Needed at 10,000 a year: the lever by which a rod turns a foam control flap, 7.5 mm thick at its hinge. From the hinge axis, the rod's swivel must sit 3 mm aft and 21.8 mm up. The flap's lower skin is 1.2 mm below the axis, and a flat seat can be sunk into its top 3.8 mm above the axis, up to 22.8 mm aft. The swivel has a 2 mm shank, and the rod runs 4.5 mm to one side of the lever's middle. If the flap jams, the rod pushes with 20 N; in flight it is under 3 N. It stands in the open, in full sun.

Foam is the weak partner, so the horn spreads its load. A base of 14 × 18 mm sits in the seat, and a 16 mm tongue goes on down through the foam nearly to the lower skin, glued on both faces. The tongue's slot takes some foam from under the base, which leaves a section modulus of (14 × 18³ − 2.5 × 16³) / 12 / 9 = 661 mm³. In flight the base alone presses with 3 × 18 / 661 = 0.08 MPa. In a jam that rises to 0.54 MPa, so there the tongue has to help; this joint needs a test.

The offset rod also twists the blade, with 20 × 4.5 = 90 N·mm. At 2.5 mm thick and 8 mm wide below the eye, the twist alone gives about 7 MPa, and the base's width passes it on.

The blade leans forward from its foot to bring the eye over the hinge, and narrows as the bending falls. The bore is 2.2 mm, free on the shank. I mould it in ASA for the sun, parted in the middle of the blade, so the base's faces taper both ways from there.

CAD program (CadQuery, mm):

```python
"""Horn."""

import math
import cadquery as cq

GLUE = 0.1
FLAT_DEPTH = 3
ROOT_FILLET = 0.5
HORN_THICK = 2.5
HORN_FOOT = (5.5, 21.5)
HORN_EYE = (3, 20)
HORN_EYE_R = 4
HORN_BASE, HORN_SEAT = (14, 18, 1.5), 2  # the base is wide, to spread the rod's push over the foam
STUD_D = 2


def slope(degrees):
    return math.tan(math.radians(degrees))


def horn_skin():
    """Drawn flat about its eye: x points aft and y up. The constants give heights from 1.8 mm above the hinge axis."""
    (front, back), (eye_v, eye_z), (width, length, thick) = HORN_FOOT, HORN_EYE, HORN_BASE
    foot, deck, slant = GLUE - FLAT_DEPTH, HORN_SEAT + thick, HORN_EYE_R * 0.7
    middle = (front + back) / 2 - eye_v
    tongue = (
        cq.Workplane("XY", origin=(-eye_v, -eye_z, 0))
        .polyline([(front, foot), (back, foot), (back, deck + 1), (eye_v + slant, eye_z + slant), (eye_v - slant, eye_z - slant), (front, deck + 3)])
        .close()
        .extrude(HORN_THICK / 2, both=True)
    )
    eye = cq.Workplane("XY").circle(HORN_EYE_R).extrude(HORN_THICK / 2, both=True)
    base = (
        cq.Workplane("XY")
        .center(middle, HORN_SEAT + thick / 2 - eye_z)
        .rect(length, thick)
        .extrude(width / 2, taper=0.6)
        .mirror("XY", union=True)
    )
    # only the root on the +z side is rounded
    return (
        tongue.union(eye)
        .union(base)
        .edges(cq.selectors.NearestToPointSelector((middle, deck - eye_z, HORN_THICK / 2)))
        .fillet(ROOT_FILLET)
    )


def horn_bore():
    floor, mouth, r = -HORN_THICK / 2 - 0.1, HORN_THICK, (STUD_D + 0.2) / 2
    depth = mouth - floor
    return cq.Workplane(obj=cq.Solid.makeCone(r, r + depth * slope(0.5), depth, pnt=cq.Vector(0, 0, floor)))


def make_horn():
    """Its base spreads the load on the elevon's skin, and its tongue is glued right through the foam."""
    return horn_skin().cut(horn_bore())


result = make_horn()
```
